Behind the flat run of a sanding belt there must be a firm, smooth backing to press the work against.
- Datum: the drive drum's axis for x, the belt's mid-height for z, and distances y forward from the drum's axis.
- The belt is 100 mm wide; the inside of its front run lies at y 38.
- Drum: 76 mm diameter at x 0. Idler: 38 mm diameter at x 214, y 19; it moves 5 mm toward the drum when the belt is changed.
- The part mounts on an aluminium carrier, whose flat face at y 34.8 spans x 40 to 160. M4 threads are at x 52 and 148, z ±36.
- Nothing may stand proud under the belt.
- Work presses with 50 N anywhere, and the belt rubs at 8 m/s.
- 20,000 a year.

The belt rubs here whenever someone sands, so I want steel and not the carrier's aluminium. A flat 3 mm blank of DC01, zinc plated, puts the face at y 37.8, just 0.2 mm behind the belt. The belt runs free until work is pressed on it.

It is 174 mm long, from x 21 to 195, to back as much of the run as the wheels allow. Its back edges stay 2.6 mm from the drum, and 2.1 mm from the idler when that is drawn in. The far end overhangs the carrier by 35 mm. With 50 N there, the stress is 50 x 35 / 153 = 11 MPa and the end bends by about 0.015 mm, so no ribs are needed.

At 102 mm it is a little wider than the belt. Four countersinks, coined before blanking, sink the M4 heads flush, and the corners have 4 mm radii.

The part in CadQuery (millimetres):

```python
"""Platen, drawn lying flat.

x is the brief's x. y runs down from the belt's mid-height (the brief's -z),
so the extra 2 mm of width lies below the belt. z = 0 is the face behind the
belt, at the brief's y 37.8, and z points at the belt.
"""

import cadquery as cq

BELT_W = 100
PLATEN_X, PLATEN_T = (21, 195), 3
PLATEN_SCREWS = [(x, z) for x in (52, 148) for z in (-36, 36)]


def make_platen():
    x0, x1 = PLATEN_X
    y0, y1 = -BELT_W / 2, BELT_W / 2 + 2
    return (
        cq.Workplane("XY")
        .center((x0 + x1) / 2, (y0 + y1) / 2)
        .rect(x1 - x0, y1 - y0)
        .extrude(-PLATEN_T)
        .edges("|Z")
        .fillet(4)
        .faces(">Z")
        .workplane(origin=(0, 0, 0))
        .pushPoints([(x, -z) for x, z in PLATEN_SCREWS])
        .cskHole(2 * 2.25, 2 * 4.48, 90)
    )


result = make_platen()
```
